This cap closes the front of a dry aluminium tube, 110 mm outside with a 106 mm seal bore 18 mm deep, at 1.0 MPa of sea water; 200 a year. Four M3 screws on a 119 mm circle, at 45° to the vertical, hold it to a ring on the tube. It carries eight M10 cable sockets with 16 mm hexagons and 10 by 1.5 mm O-rings. A camera housing stands on it, centred 6 mm above the axis: an 18 mm pilot, a 38 mm foot, and three M3 screws from inside at 12.5 mm radius (90°, 220° and 320°). Inside, three M3 screws 42 mm from the axis, left, right and below, hold the battery carrier. It must come off without prying at the seals.

Sea water presses the cap in with 1.0 × π/4 × 106² = 8.8 kN, so the screws only hold it in air. The plate is 8 mm thick over a 96 mm recess. Unpierced it would see 1.24 × (48/8)² = 45 MPa; the camera's hole about doubles that, to a third of 6061-T6's yield, which leaves room for the smaller holes' own peaks.

Spigot, recess and two O-ring grooves are turned in one chucking, so the seals run true. The grooves squeeze 2.5 mm cord by 22%.

The eight sockets share a circle of 35 mm radius at equal steps, which leaves room for a spanner and for the camera. Each has a 1.15 mm deep seat for its O-ring. The camera's own face seal lies outside its three screws, so these need no sealing.

The carrier's threads are blind and leave 1.7 mm of metal toward the water. Two tapped holes in the flange take cap screws as jacks, which push the cap off.

CAD program (CadQuery, mm):

```python
"""Front cap. z = 0 is its outer face and z points out into the water; x to port, y up, from the tube's axis."""

import math
import cadquery as cq

sin, cos = (lambda a, f=f: f(math.radians(a)) for f in (math.sin, math.cos))
SIDES = (1, -1)  # port, starboard; or upper, lower
EDGE = 0.4  # chamfer on turned edges
SEAL_D = 106
CAP_D, CAP_FLANGE, CAP_PLATE, CAP_L, CAP_BORE, CAP_GROOVES, CAP_GROOVE = 126, 4, 8, 19, 96, (9, 14.5), (102.1, 3.15)
CAP_SCREW_R, CAP_SCREWS, CAP_FLAT = 59.5, range(45, 360, 90), 57  # the tube's rear cap needs the flats to come out; this one shares its form
PORT_R, PORT_D, GLAND_W, GLAND_DEPTH = 35, 10.2, 3.8, 1.15
PORTS = [(PORT_R * s * sin(a), PORT_R * cos(a)) for a in (22.5, 67.5, 112.5, 157.5) for s in SIDES]  # x, y; from the top down
CARRIER_X = 42
CARRIER_LEGS = [(CARRIER_X, 0), (-CARRIER_X, 0), (0, -CARRIER_X)]  # x, y
CAMERA_Z = 6
CAMERA_PILOT = (18, 6)
CAMERA_GLAND = (31, 2.4)
NECK_SCREW_R = 12.5
NECK_SCREWS = [(NECK_SCREW_R * cos(a), NECK_SCREW_R * sin(a)) for a in (90, 220, 320)]


def grooved(r, grooves, groove):
    """Points of a spigot's O-ring grooves, toward +z."""
    root, width = groove
    return [p for z in grooves for p in ((r, z - width / 2), (root / 2, z - width / 2), (root / 2, z + width / 2), (r, z + width / 2))]


SPIGOT_R = SEAL_D / 2 - 0.05
CAP_OUTSIDE = [(SPIGOT_R - 0.5, -CAP_L), (SPIGOT_R, 1 - CAP_L), (SPIGOT_R, -CAP_FLANGE), (CAP_D / 2, -CAP_FLANGE), (CAP_D / 2, -EDGE), (CAP_D / 2 - EDGE, 0)]
CAMERA_PORT, CAMERA_PORT_D = (0, CAMERA_Z), CAMERA_PILOT[0] + 0.2
LEG_SCREW_DEPTH = 6.3
JACK_HOLES = [(s * CAP_SCREW_R, 0) for s in SIDES]  # two cap screws, run in here, press the cap off the ring on the tube

blank = (
    cq.Workplane("XZ")
    .polyline([*CAP_OUTSIDE[:2], *grooved(SPIGOT_R, [-z for z in CAP_GROOVES[::-1]], CAP_GROOVE), *CAP_OUTSIDE[2:],
               (0, 0), (0, -CAP_PLATE), (CAP_BORE / 2, -CAP_PLATE), (CAP_BORE / 2, -CAP_L)])
    .close()
    .revolve(360, (0, 0, 0), (0, 1, 0))
)
leg_holes = cq.Workplane("XY", origin=(0, 0, -CAP_PLATE)).pushPoints(CARRIER_LEGS).circle(3 / 2).extrude(LEG_SCREW_DEPTH)
camera_gland = (
    cq.Workplane("XY")
    .center(*CAMERA_PORT)
    .circle(CAMERA_GLAND[0] / 2 + CAMERA_GLAND[1])
    .circle(CAMERA_GLAND[0] / 2)
    .extrude(-GLAND_DEPTH)
)

lid = (
    cq.Workplane("XY", obj=blank.val())
    .pushPoints(PORTS)
    .cboreHole(PORT_D, PORT_D + GLAND_W, GLAND_DEPTH, CAP_PLATE + 1)
    .polarArray(CAP_SCREW_R, CAP_SCREWS[0], 360, len(CAP_SCREWS))
    .hole(3.4, CAP_FLANGE + 1)
    .pushPoints(JACK_HOLES)
    .hole(3, CAP_FLANGE + 1)
    .intersect(cq.Workplane("XY").box(2 * CAP_D, 2 * CAP_FLAT, 3 * CAP_L))
    .cut(leg_holes)
    .pushPoints([CAMERA_PORT])
    .hole(CAMERA_PORT_D)
    .pushPoints([(x, y + CAMERA_Z) for x, y in NECK_SCREWS])
    .hole(3.4)
    .cut(camera_gland)
)

result = lid
```
